A robot's elbow axle is split in two; design the outer half. Distances run outward from the arm's middle plane, in mm.

- Other half: a 30 mm spigot reaching to 8, its shoulder at -3. An M16 screw, ending at 38, pulls the halves together with 126 kN.
- Taper bearing cone, bore 50, from 47.75 to 67.75; a ring backs its inner face, with a 50 mm bore from 33.75 outward and 48 mm further in. It must slide on by hand and be clamped by its faces.
- Lip seal for 70 mm, 68.5 to 75.5.
- Fork: 70 mm bore from 79 to 106, then 80 mm bore to 146. The fork has to stop the axle moving inward.
- Locking assembly 50 x 80, 32 long with its screw heads, in the larger bore.
- Lip seal for 50 mm, 164 to 171.
- Two cones, bore 40, at 172 to 191 and 221 to 240, with a self-locking M40x1.5 nut.

The cone bears 22 kN, reversing. Rods load the outer end with 11 kN at 171 and 7 kN at 266. 600 yearly.

Everything sits on one line, so this is a stepped shaft, 252 mm long, turned from 42CrMo4 on a tailstock and ground on its seats.

The 50 mm cone seat is ground to 49.98, so the cone slides on by hand. Inward of 35 the shaft is 46 mm, clear of the ring's 48 mm bore. The step up to 70 mm presses on its outer face, and the same 70 mm carries the seal and fits the fork. A 76 mm collar, 6 mm wide, stops against the fork's step at 106 and leaves 34 mm of bore for the locking assembly.

The inner end has a 9 mm deep seat for the spigot, then an M16 thread. The screw engages 29 mm of it, 1.8 diameters.

Where the shaft leaves the locking assembly, at 136, the rods bend it with 11 x 35 + 7 x 130 = 1,295 N m. On 50 mm that is 106 MPa. Outside, it steps down to 40.02 mm for the two cones, again with about 106 MPa at the step.

That leaves out the notch: a sharp inner corner would multiply the 106 MPa without limit, and under a reversing load a crack could start at 172. So that corner has a radius of 0.8 mm, which clears the cone's 1 mm corner and, with a notch factor of about 2.7 by DIN 743, holds the peak to 2.7 x 106 = 286 MPa. The steel is bought quenched and tempered, with a strength of at least 900 MPa; half of that, less a quarter for size and ground surface, leaves about 340 MPa in reversed bending.

The corners at 67.75 and 112 have 1 mm: the elbow cone's own corner is 1.5 mm, and the locking assembly's inner ring starts 2 mm from the collar. The other inner corners have 0.5 mm, which at 106 clears the 0.8 mm chamfer of the fork's bore.

CAD program (CadQuery, mm):

```python
"""Near journal."""

import math
import cadquery as cq

LEAD_IN = 0.8
DRILL_POINT = 140
SLIP = 0.03
PRESS = 0.02
ELBOW_SEAT = 46
JOURNAL_D = 70
JOURNAL_NOSE = 35
NOSE_D = 46
NOSE_SPIGOT = 30
NOSE_SPIGOT_L = 8
CONE_PLAY = 0.02  # the journals are ground g6 for the elbow's cones
LOCK_BORE = 50
LOCK_D = 80
COLLAR_SEAT = 106
NEAR_LOCK = 112
LINK_SEATS = (191, 221)
ROOT, LINK_ROOT, SHOULDER_ROOT = 0.5, 0.8, 1  # radii of the inner corners: in general, at the link's inner cone, and at 67.75 and 112
ELBOW_BEARING_BORE, ELBOW_BEARING_WIDTH = 50, 21.75  # 30210
LINK_BEARING_BORE, LINK_BEARING_WIDTH = 40, 19  # 32008

ELBOW_CONE = ELBOW_SEAT + ELBOW_BEARING_WIDTH
LINK_CONE, LINK_NUT = LINK_SEATS[0] - LINK_BEARING_WIDTH, LINK_SEATS[1] + LINK_BEARING_WIDTH
END = 252
EDGE = 0.5  # chamfer of the outer corners
THREAD_EDGE = 0.7 * 1.5  # M40 x 1.5

# radii of the steps
nose = NOSE_D / 2
cone_seat = (ELBOW_BEARING_BORE - CONE_PLAY) / 2
journal = (JOURNAL_D - SLIP) / 2
collar = (LOCK_D - 4) / 2
lock_seat = (LOCK_BORE - PRESS) / 2
link_seat = (LINK_BEARING_BORE + PRESS) / 2
relief = 37.7 / 2
thread = 40 / 2


def turned(profile):
    """A solid of revolution about Z through (radius, z)."""
    return cq.Workplane("XZ").polyline(profile).close().revolve(360, (0, 0), (0, 1))


def corners(*places):
    """Picks the round edges at (radius, z)."""
    return lambda e: e.geomType() == "CIRCLE" and any(
        abs(e.radius() - r) < 1e-3 and abs(e.Center().z - z) < 1e-3 for r, z in places
    )


blank = turned([
    (0, 0),
    (nose - EDGE, 0), (nose, EDGE), (nose, JOURNAL_NOSE),
    (cone_seat - EDGE, JOURNAL_NOSE), (cone_seat, JOURNAL_NOSE + EDGE), (cone_seat, ELBOW_CONE),
    (journal - EDGE, ELBOW_CONE), (journal, ELBOW_CONE + EDGE), (journal, COLLAR_SEAT),
    (collar - EDGE, COLLAR_SEAT), (collar, COLLAR_SEAT + EDGE), (collar, NEAR_LOCK - EDGE), (collar - EDGE, NEAR_LOCK),
    (lock_seat, NEAR_LOCK), (lock_seat, LINK_CONE - EDGE), (lock_seat - EDGE, LINK_CONE),
    (link_seat, LINK_CONE), (link_seat, LINK_NUT - 4),
    (relief, LINK_NUT - 4), (relief, LINK_NUT - 1),
    (thread, LINK_NUT - 1), (thread, END - THREAD_EDGE), (thread - THREAD_EDGE, END),
    (0, END),
])
blank = (
    blank
    .edges().filter(corners((nose, JOURNAL_NOSE), (journal, COLLAR_SEAT), (relief, LINK_NUT - 4), (relief, LINK_NUT - 1)))
    .fillet(ROOT)
    .edges().filter(corners((cone_seat, ELBOW_CONE), (lock_seat, NEAR_LOCK)))
    .fillet(SHOULDER_ROOT)
    .edges().filter(corners((link_seat, LINK_CONE)))
    .fillet(LINK_ROOT)
)

# spigot seat, and the M16 tap for the tie rod
spigot, spigot_depth = NOSE_SPIGOT / 2, NOSE_SPIGOT_L + 1
tap_d, pitch, tapped = 16, 2, 42
core = (tap_d - pitch) / 2
drilled = tapped + 2.5 * pitch
point = core / math.tan(math.radians(DRILL_POINT / 2))

holes = turned([
    (0, 0),
    (spigot + LEAD_IN, 0), (spigot, LEAD_IN), (spigot, spigot_depth),
    (tap_d / 2, spigot_depth), (tap_d / 2, tapped),
    (core, tapped), (core, drilled),
    (0, drilled + point),
])

result = blank.cut(holes)
```
